- Supports the round cushion of an operator's seat that rides on a cutting machine.
- Datum: the centre of the cushion's underside.
- Cushion: 310 across, on plywood, with four M6 tee nuts at (±70, ±70). Its rim should hide the support.
- Frame: two steel tubes, 22 thick, one each side, with inner faces 159 from the centre. They cross the datum's height 26 in front of the centre and lean back 18 degrees as they rise.
- Backrest stay: a steel plate, 20 wide and 3 thick, comes down behind the cushion. Its front face is 178 behind the centre and its lower end 3 below the datum.
- Load: 1,200 N on the cushion.
- The seat is painted as one piece. 60 a year.

The tubes pass in front of the cushion's centre, so a sitter's weight tries to tip the pan backwards. 1,200 N at 26 is 31 N·m, and the pan therefore needs a third hold behind.

I cut it from one 3 mm S235 sheet: a 280 disc under the cushion, a 90 strip across to the tubes, and a 40 wide tail that runs back to the stay. The tail takes about 31,000 / 204 = 150 N.

The strip's ends are bent down 28 to stand flat against the tubes' inner faces, 318 apart. That gives each weld some height, where a bare sheet edge would meet the tube at a point.

Across the middle the load bends the disc with 600 x (159 - 59) = 60,000 N·mm. Over 280 x 3 that is 143 MPa, 60% of yield.

The disc stays 15 inside the cushion's rim. The strip's ends and the tail can't hide there, as the tubes and the stay stand outside the rim: up to 21 of the strip and 23 of the tail show. The 21 is at the strip's front corners, 75 in front of the centre, where they hold nothing, as the tubes reach only 47. The strip's front edge must come back to 50, so that no more than 12 of it shows. The 65 that is left bends at the disc's edge with 600 x (159 - 140) = 11,400 N·mm, which is 117 MPa and less than across the middle. The tail's 23 stays in sight. Four 6.6 holes take the cushion's screws from below.

The part in CadQuery (millimetres):

```python
"""Seat pan. The sitter faces +Y, so the tail behind the cushion runs toward what the code calls FRONT."""

import math
import cadquery as cq

FRONT = (0, -1, 0)
BOTH = (1, -1)
CLEAR = {3: 3.4, 4: 4.5, 5: 5.5, 6: 6.6, 8: 9, 10: 11, 12: 13.5}  # clearance holes, ISO 273
CHAIR_W = 340
CHAIR_TUBE = 22
LEG_L = 456
LEG_LEAN = 18
BACK_L = 280
BACK_LEAN = 46
CUSHION_Y = -150
CUSHION_D = 310
PAN_T = 3
CUSHION_SCREWS = [(s * 70, t * 70) for s in BOTH for t in BOTH]


def leaning(angle):
    return cq.Vector(0, -math.sin(math.radians(angle)), math.cos(math.radians(angle)))


KNEE = leaning(LEG_LEAN) * LEG_L
BACK_TOP = KNEE + leaning(BACK_LEAN) * BACK_L
PAN_X = (CHAIR_W - CHAIR_TUBE) / 2
PAN_TAIL = BACK_TOP.y + CHAIR_TUBE / 2 + PAN_T - CUSHION_Y

# the folded sheet, with bends of inside radius PAN_T
pan = (
    cq.Workplane(cq.Plane(origin=(0, 75, 0), xDir=(1, 0, 0), normal=FRONT))
    .moveTo(PAN_X, -28)
    .lineTo(PAN_X, -2 * PAN_T)
    .tangentArcPoint((PAN_X - 2 * PAN_T, 0), relative=False)
    .lineTo(-PAN_X + 2 * PAN_T, 0)
    .tangentArcPoint((-PAN_X, -2 * PAN_T), relative=False)
    .lineTo(-PAN_X, -28)
    .lineTo(-PAN_X + PAN_T, -28)
    .lineTo(-PAN_X + PAN_T, -2 * PAN_T)
    .tangentArcPoint((-PAN_X + 2 * PAN_T, -PAN_T), relative=False)
    .lineTo(PAN_X - 2 * PAN_T, -PAN_T)
    .tangentArcPoint((PAN_X - PAN_T, -2 * PAN_T), relative=False)
    .lineTo(PAN_X - PAN_T, -28)
    .close()
    .extrude(90)
)

pan = pan.union(cq.Workplane("XY").circle((CUSHION_D - 30) / 2).extrude(-PAN_T))

# the tail that the back's stay is welded to
pan = pan.union(
    cq.Workplane("XY")
    .box(40, -PAN_TAIL, PAN_T, centered=(True, False, False))
    .translate((0, PAN_TAIL, -PAN_T))
)

pan = pan.cut(
    cq.Workplane("XY").pushPoints(CUSHION_SCREWS).circle(CLEAR[6] / 2).extrude(-PAN_T)
)

result = pan
```
